- Links the roll and tilt axes of a small camera gimbal.
- Datum: where the axes cross; x to the rear, y to the right, z up.
- Camera: a barrel 16.6 mm across, from y = -11.3 to 11.3. It tilts 90 degrees down and 30 up.
- Tilt motor: its fixed side, 12 mm across, mounts at y = -11.7. Roll motor: its rotor, 12.5 mm across, mounts at x = 13.5. Each has two M1.6 x 4 screws at z = ±4 and a 3.2 mm bore for leads, which must run from one bore to the other, covered.
- Right side: a 2.99 x 8 mm dowel on the tilt axis, bonded.
- Outer faces, at y = ±15.9: each takes a bonded aluminium cap, 0.46 mm thick.
- A fixed finger, 5 mm wide, has its underside at z = 8.8, above the fork's back. Roll is free to 35 degrees and must stop at about 40.
- The arm above starts at z = 17.9.
- Peak torque 5 mN m; salt air. 10,000 a year.

Torque is tiny; stiffness and the path of the leads decide the shape. Glass-filled nylon moulds the whole U in one piece, with slides for the cross holes, and is painted.

The cheeks stand 23.4 mm apart, 0.4 mm clear of the camera at each end, and are 4.2 mm thick. That depth is for the leads. The left cheek has a keyhole recess 3 mm deep outside, which hides the screw heads and takes the leads from the tilt motor's bore to a second hole at x = 9.6. From there they turn back through the roll bore. The left cap laps the recess by 0.8 mm all round and covers the leads in it. A 1.2 mm web under the screws leaves 2.8 mm of thread in the motor.

The back is 2.2 mm thick and, beyond the motor's round seat, narrows to about 5 mm either side of the axis. So its edge meets the finger at 40 degrees, and no separate stop is needed. The dowel's hole is 3.2 mm, with room for adhesive.

The part in build123d (millimetres):

```python
"""Fork."""

from build123d import *

def rod(a, b, d):
    a, b = Vector(a), Vector(b)
    return Solid.make_cylinder(d / 2, (b - a).length, Plane(a, z_dir=b - a))


GLUE_PLAY = 0.2  # across a moulded seat that is bonded
SMALL_MOTOR_D = 12.5
SMALL_PCD = 8
SMALL_BORE = 3.2
SMALL_CLEAR = 1.8
CHEEK_IN = 11.7
CHEEK_OUT = 15.9
CHEEK_R = 7.75
CHEEK_WEB = 1.2
FORK_BACK, FORK_T, FORK_HALF, FORK_CABLE_X = 13.5, 2.2, 4.5, 9.6
PIVOT_BEARING = (3, 7, 3)
SMALL_HOLES = (-SMALL_PCD / 2, SMALL_PCD / 2)


def keyhole(grow):
    """The recess in the fork's cheek for the screws' heads and the cable."""
    with BuildSketch() as outline:
        Circle(SMALL_PCD / 2 + 1.8 + grow)
        SlotCenterPoint((FORK_CABLE_X / 2, 0), (FORK_CABLE_X, 0), SMALL_BORE + 0.4 + 2 * grow)
        fillet([v for v in outline.vertices() if 3 < v.X < 8], 0.8)
    return outline.sketch


inner = FORK_BACK - FORK_T
with BuildPart() as part:
    with BuildSketch() as plan:
        Polygon((-9, -CHEEK_OUT), (FORK_BACK, -CHEEK_OUT), (FORK_BACK, CHEEK_OUT), (-9, CHEEK_OUT), (-9, CHEEK_IN), (inner, CHEEK_IN), (inner, -CHEEK_IN), (-9, -CHEEK_IN), align=None)
        fillet(plan.vertices().group_by(Axis.X)[-1], 1.8)
    extrude(amount=CHEEK_R + 1, both=True, taper=0.5)
    with BuildPart(mode=Mode.INTERSECT):
        with BuildSketch(Plane.XZ):
            Circle(CHEEK_R)
            Polygon((2, -CHEEK_R + 0.4), (FORK_BACK + 1, -FORK_HALF), (FORK_BACK + 1, FORK_HALF), (2, CHEEK_R - 0.4), align=None)
        extrude(amount=CHEEK_OUT + 1, both=True)
        add(rod((inner - 1, 0, 0), (FORK_BACK + 1, 0, 0), SMALL_MOTOR_D))
    add(extrude(Plane.XZ.offset(CHEEK_IN + CHEEK_WEB) * keyhole(0), amount=4, mode=Mode.PRIVATE), mode=Mode.SUBTRACT)
    for start, stop in (((0, -CHEEK_OUT, 0), (0, -10, 0)), ((10, 0, 0), (15, 0, 0))):
        add([rod(Vector(start) + (0, 0, z), Vector(stop) + (0, 0, z), SMALL_CLEAR if z else SMALL_BORE) for z in (0, *SMALL_HOLES)], mode=Mode.SUBTRACT)
    add([rod((FORK_CABLE_X, -CHEEK_OUT, 0), (FORK_CABLE_X, -10, 0), SMALL_BORE), rod((0, 10, 0), (0, CHEEK_OUT + 1, 0), PIVOT_BEARING[0] + GLUE_PLAY)], mode=Mode.SUBTRACT)

result = part.part
```
